A 200 W servo motor drives a toothed belt in a robot's elbow, and this piece holds the motor and lets the belt be tensioned by at least 1.5 mm each way. The motor has a 60 mm square flange, 7 mm thick, with a 50 mm pilot 3 mm high and four holes for M5 screws on a 70 mm circle; it stands in a window of 66 x 65 mm (with a notch for its sockets in one side, 12 mm deep and 26 mm wide), its front flush with the housing's flat face, which has M4 threads at ±40 mm across and ±18 mm along the belt from the motor's axis. A turning hub, 48 mm across, lies just in front of that face, 59.7 mm along the belt. A cover closes over both; on the side away from the hub, 5 mm in front of that face, its rounded inside comes in to ±38 mm across at 32 mm from the motor's axis. The belt's working pull peaks at 110 N, besides its tension, and 300 are needed a year.

The piece is a flat plate that bridges the window, so I laser-cut it from 5 mm S235, zinc plate it, and mill only what locates the motor: the 50 mm bore and four M5 threads. M5 x 12 screws from behind pass the 7 mm flange and fill the 5 mm of thread.

Four slots on 80 x 36 mm, 4.5 mm wide, give ±2 mm along the belt. Standing 40 mm out, they are clear of the belt's runs and can be tightened with the belt on. At about 5 kN each, four M4 screws hold 4 × 5 × 0.12 = 2.4 kN by friction, far above the belt's pull. Each needs a plain washer, 9 mm across: beside the slot a 7 mm head bears on only about 9 mm², and 5 kN would sink it into the S235 at some 540 MPa, where about 490 is the limit.

The plate is 94 mm long, which lays 14 mm on the housing at each side of the window, and still 2 mm beyond the notch. Across that it is only 60 mm, so at full travel its edge still clears the hub by 3.7 mm. Its corners are rounded to 17 mm, as square ones would run into the cover.

The model, in build123d:

```python
"""Roll slide."""

import math
from typing import NamedTuple
from build123d import *

PITCH = {3: 0.5, 4: 0.7, 5: 0.8, 6: 1, 8: 1.25, 10: 1.5, 16: 2}
CLEAR = {3: 3.4, 4: 4.5, 5: 5.5, 6: 6.6, 8: 9, 10: 11, 16: 18}
LEAD_IN = 0.5  # chamfer at seats and spigots
AXES = {"+X": (1, 0, 0), "-X": (-1, 0, 0), "+Y": (0, 1, 0), "-Y": (0, -1, 0), "+Z": (0, 0, 1), "-Z": (0, 0, -1)}
CENTRE = [(0, 0)]


class Holes(NamedTuple):
    """Like holes in a face that looks toward `up` at `level`; spots are the two other coordinates, in x, y, z order."""
    up: str
    level: float
    spots: list
    d: float
    depth: float
    kind: str = "drill"  # drill, tap, ream, seat (a bored recess with a lead-in) or eye (one without)
    sink: tuple = ()  # counterbore above the level: diameter, height
    fine: float = 0  # pitch of a fine thread
    splay: tuple = ()  # the holes lean away from the face's centre: degrees, and how far beyond the level they start

    @property
    def pitch(self):
        return self.fine or PITCH[self.d]

    def from_behind(self, beyond):
        """The same bore as its far end sees it, carried on past its mouth."""
        way = int(self.up[0] + "1")
        return self._replace(up=("-" if way > 0 else "+") + self.up[1], level=self.level - way * self.depth, depth=self.depth + beyond, kind="eye")

    def points(self):
        k = "XYZ".index(self.up[1])
        return [(*spot[:k], self.level, *spot[k:]) for spot in self.spots]

    def places(self):
        if not self.splay:
            return [Plane(p, z_dir=AXES[self.up]).location for p in self.points()]
        (angle, start), centre = self.splay, self._replace(spots=CENTRE).points()[0]
        return [Plane(p, Vector(p) - centre, AXES[self.up]).location * Rot(0, angle, 0) * Pos(0, 0, start) for p in self.points()]


def polar(r, angle, at=(0, 0)):
    return at[0] + r * math.cos(math.radians(angle)), at[1] + r * math.sin(math.radians(angle))


def circle_of(n, pcd, start=0, at=(0, 0)):
    return [polar(pcd / 2, start + 360 * k / n, at) for k in range(n)]


class Motor(NamedTuple):
    """AC servo motor: the flange's face is z = 0, the shaft points to +z, the sockets to +x."""
    size: float
    ends: tuple  # rear ends of the stator frame, the brake and the encoder
    flange: float
    pilot: float
    pilot_h: float
    pcd: float
    screw: int
    shaft: float
    shaft_l: float
    key: tuple  # DIN 6885: width, height over the shaft, length
    torque: float

    @property
    def spots(self):
        return circle_of(2 if self.size == 40 else 4, self.pcd, 45)


MOTOR_60 = Motor(60, (52, 80, 100), 7, 50, 3, 70, 5, 14, 30, (5, 2, 16), 0.64)  # 200 W
SLIDE_T = 5
SLIDE_PLAY = 4
ROLL_SLOTS = (80, 36)
ROLL_SLIDE = ((94, 60, 17), ROLL_SLOTS, 90)
SLIDE_HOLES = [Holes("+Z", SLIDE_T, MOTOR_60.spots, MOTOR_60.screw, SLIDE_T + 2, "tap"), Holes("+Z", SLIDE_T, CENTRE, MOTOR_60.pilot, SLIDE_T + 1, "seat")]


def turned(profile, blends=()):
    """A half section (r, z) revolved about z; blends are (corner's number, radius)."""
    with BuildPart() as part:
        with BuildSketch(Plane.XZ) as section:
            Polygon(*profile, align=None)
            for k, radius in blends:
                fillet(section.vertices().sort_by_distance((*profile[k], 0))[0], radius)
        revolve(axis=Axis.Z)
    return part.part


def cutters(*sets):
    """The solids that these holes take away. Threads are plain, with three pitches of tap drill beyond; the drill goes 0.5 beyond a reamer."""
    solids = []
    for h in sets:
        r = h.d / 2
        mouth = [(0, h.sink[1]), (h.sink[0] / 2, h.sink[1]), (h.sink[0] / 2, 0), (r, 0)] if h.sink else [(0, 0), (r, 0)]
        if h.kind == "seat":
            mouth = [(0, 0), (r + LEAD_IN, 0), (r, -LEAD_IN)]
        floor = [(r, -h.depth), (0, -h.depth)]
        if h.kind == "tap":
            core, end = r - h.pitch / 2, -h.depth - 3 * h.pitch
            floor = [(r, -h.depth), (core, -h.depth), (core, end), (0, end)]
        if h.kind == "ream":
            floor = [(r, -h.depth), (r - 0.1, -h.depth), (r - 0.1, -h.depth - 0.5), (0, -h.depth - 0.5)]
        tool = turned(mouth + floor)
        solids += [place * tool for place in h.places()]
    return solids


def slide_outline(size, slots, slot_angle):
    with BuildSketch() as outline:
        RectangleRounded(*size)
        with GridLocations(*slots, 2, 2):
            SlotCenterToCenter(SLIDE_PLAY, CLEAR[4], rotation=slot_angle, mode=Mode.SUBTRACT)
    return outline.sketch


size = ROLL_SLIDE

with BuildPart() as slide:
    extrude(slide_outline(*size), amount=SLIDE_T)
    add(cutters(*SLIDE_HOLES), mode=Mode.SUBTRACT)

result = slide.part
```
